An air-data probe stands out ahead of a drone's nose on a carbon tube of 8 mm outside diameter, and this fitting holds the tube. The datum is the nose's flat front face, a disc 18 mm across with a 12 mm hole on its axis that runs 14 mm back through skin and backing block; the tube must reach the back of that hole, because two air hoses leave through it, and the probe's tip is 272 mm ahead. Allow for a knock of 10 N sideways at the tip, and for rain; 60 a year are wanted.

The knock is the real load: 10 N × 272 mm is 2.7 N·m, far more than the air does. The fitting has to pass that from a thin tube into a soft nose, so I want length in both fits.

I turn it from 6061 bar in one piece. An 11.8 mm stem fills the whole 14 mm of the hole with 0.1 mm all round for adhesive. The bore is 8.1 mm and runs right through, so the tube is held over 20 mm and the hoses have a clear way.

At the nose's face the stem sees 2.7 N·m on a section of 125 mm³, about 22 MPa.

A 16 mm flange stops the stem and covers the edge of the hole, and stays inside the 18 mm face. From there it tapers to 11 mm over the last 5 mm, which leaves a smooth step for the air and 1.45 mm of wall at the lip.

Dark grey paint covers the piece where it shows, but the bore has no room for paint, and bare metal there would not stand the rain: wet carbon corrodes the aluminium that it touches, and the 0.05 mm round the tube is too thin to keep the two apart surely. So I have the piece anodised all over, bore included, 15 µm thick, before it is painted and the tube is bonded in. The film is left unsealed, so that paint and adhesive grip it. It grows outward by up to half its thickness, which still leaves 0.04 mm round the tube. The adhesive goes on both the tube and the bore, and must fill the gap right round at both ends.

CAD program (CadQuery, mm):

```python
"""Pitot base. It is anodised all over, bore included, before it is painted and bonded."""

import cadquery as cq

GLUE = 0.1
PITOT_STEM = 14
PITOT_HOLE = 12
PITOT_TUBE = 8

PITOT_BASE = [
    (PITOT_TUBE / 2 + 0.05, -PITOT_STEM),
    (PITOT_HOLE / 2 - 0.6, -PITOT_STEM),
    (PITOT_HOLE / 2 - GLUE, 0.5 - PITOT_STEM),
    (PITOT_HOLE / 2 - GLUE, 0),
    (8, 0),
    (8, 1),
    (5.5, 6),
    (PITOT_TUBE / 2 + 0.05, 6),
]

result = (
    cq.Workplane("XZ")
    .polyline(PITOT_BASE)
    .close()
    .revolve(360, (0, 0, 0), (0, 1, 0))
)
```
